- Closes one latch bay of a wafer box's door, flush with the face, and keeps the latch parts in. It must come off for service.
- Datum: door centre, x across, y up; z outward from the door's inner face. The face is at z 22.
- Bay: x 50 to 179.5, y -150.5 to 150.5, corners 18. A land 54 mm high juts in from x 50 and ends in a half circle round (70, 105); a 16 mm boss stands at (70, -105). Its ribs support at z 19.5.
- Windows 13 wide, z 5.5 to 9.7: in the bay's end walls at x 88; in its side wall and in posts with a face at x 108, both at y ±46 and ±100.
- A cam turns at (129, 0): face at z 17.5, hub 25 mm across up to z 19.3. It needs an outer bearing.
- The port's key enters an upright slot there, 14 x 5.3, and turns level behind it.
- Washed at 60 °C. 200,000 a year.

A flat plate, 2.5 mm thick with 0.3 clearance, fills the bay from its ribs to the face. Clear PC, injection moulded, bends far enough for snaps and shows whether the latch has moved.

Ten hooks, 12 wide, snap into the windows. Each is 2 mm thick at the root, with its barb about 10 mm down and 0.6 into the window. Going in, it strains about 1.5 x 2 x 0.6 / 10² = 1.8%, which PC takes for occasional fitting.

The edge barbs stand outside the plate's outline, so the cavity forms their tops directly. Over the posts, openings 3 x 13 do the same, and let a blade in to free the hooks. The mould therefore needs no slides.

A ring of 12.9 mm inner radius guides the cam's hub with 0.4 play. The plate stops the hub's end after 0.2, before the cam's face can reach the ring, 0.4 away. The slot stays upright, so a key turned level cannot slip out while it holds the door. Ribs 1.6 deep stiffen the outer part of the plate.

CAD program (CadQuery, mm):

```python
"""Cover."""

import cadquery as cq

PLAY = 0.2
DOOR, DOOR_T, DOOR_WALL, COVER_T = (365, 307, 21), 22, 3, 2.5
COVER_Z = DOOR_T - COVER_T
KEY = 129
KEY_SLOT = (5.3, 14)
REGISTER = (70, 105)
REGISTER_BOSS = 16
SUCTION_R = 27
CHANNEL_X = 47
COVER_POST_X = 108
HOOK_Y, HOOK_X, HOOK_W, HOOK_Z, BARB = (-100, -46, 46, 100), 88, 12, 9.5, 0.9  # rim and post hooks in line
WINDOW_W = HOOK_W + 1
COVER_BOX_X, COVER_BOX_Y = (150, 167), [(62, 88), (112, 143)]
CAM_Z = (13, 15.5, 17.5)
HUB_R = 12.5


def level(z):
    return cq.Workplane("XY", origin=(0, 0, z))


def place(x, y, angle=0):
    return cq.Location((x, y, 0), (0, 0, 1), angle)


def rim_places(along_ends, along_side):
    """Places on the inner face of the door's rim, with x pointing into it."""
    return ([place(x, s * (DOOR[1] / 2 - DOOR_WALL), 90 * s) for x in along_ends for s in (-1, 1)]
            + [place(DOOR[0] / 2 - DOOR_WALL, y) for y in along_side])


HOOK_PLACES = rim_places([HOOK_X], HOOK_Y) + [place(COVER_POST_X, y, 180) for y in HOOK_Y]

edge = -1.5 * PLAY
hook = (
    cq.Workplane("XZ")
    .polyline([(edge - 2, COVER_Z), (edge - 1.4, HOOK_Z - 2.6), (edge, HOOK_Z - 2.6), (edge + BARB, HOOK_Z - 0.6),
               (edge + BARB, HOOK_Z), (edge + 0.1, HOOK_Z), (edge, COVER_Z)])
    .close()
    .extrude(HOOK_W / 2, both=True)
)

# the plate, cut away round the land on which the port's suction cup sits
left = CHANNEL_X + DOOR_WALL - edge
right = DOOR[0] / 2 - DOOR_WALL + edge
cover = (
    cq.Workplane("XY", origin=(left, 0, COVER_Z))
    .box(right - left, DOOR[1] - 2 * (DOOR_WALL - edge), COVER_T, centered=(False, True, False))
    .edges("|Z and >X")
    .fillet(DOOR[2] - DOOR_WALL + edge)
)
suction_land = (
    level(DOOR_T)
    .pushPoints([(REGISTER[0] - SUCTION_R, REGISTER[1])])
    .slot2D(4 * SUCTION_R - 2 * edge, 2 * (SUCTION_R - edge))
    .extrude(-COVER_T)
)
cover = cover.cut(suction_land)

for location in HOOK_PLACES:
    cover = cover.union(cq.Workplane(obj=hook.val().moved(location)))

# stiffening ribs, and the ring round the cam's hub
rib = CAM_Z[2] + 2 * PLAY - COVER_Z
cover = cover.union(
    level(COVER_Z)
    .pushPoints([(COVER_BOX_X[1] - 0.8, 0)])
    .rect(1.6, 2 * COVER_BOX_Y[1][1])
    .extrude(rib)
)
cover = cover.union(
    level(COVER_Z)
    .pushPoints([((CHANNEL_X + 5 + COVER_BOX_X[1]) / 2, s * (COVER_BOX_Y[1][1] - 0.8)) for s in (-1, 1)])
    .rect(COVER_BOX_X[1] - CHANNEL_X - 5, 1.6)
    .extrude(rib)
)
for low, high in COVER_BOX_Y:
    centres = [(sum(COVER_BOX_X) / 2, s * (low + high) / 2) for s in (-1, 1)]
    cover = cover.union(
        level(COVER_Z)
        .pushPoints(centres)
        .rect(COVER_BOX_X[1] - COVER_BOX_X[0], high - low)
        .pushPoints(centres)
        .rect(COVER_BOX_X[1] - COVER_BOX_X[0] - 3.2, high - low - 3.2)
        .extrude(rib)
    )
cover = cover.union(
    cq.Workplane("XY", origin=(KEY, 0, COVER_Z))
    .circle(HUB_R + 2)
    .circle(HUB_R + 2 * PLAY)
    .extrude(rib)
)

openings = (
    level(DOOR_T)
    .pushPoints([(KEY, 0)])
    .rect(*KEY_SLOT)
    .pushPoints([(REGISTER[0], -REGISTER[1])])
    .circle(REGISTER_BOSS / 2 + PLAY)
    .pushPoints([(COVER_POST_X - edge - DOOR_WALL / 2, y) for y in HOOK_Y])  # a blade frees the hooks through these
    .rect(DOOR_WALL, WINDOW_W)
    .extrude(-COVER_T)
)

result = cover.cut(openings)
```
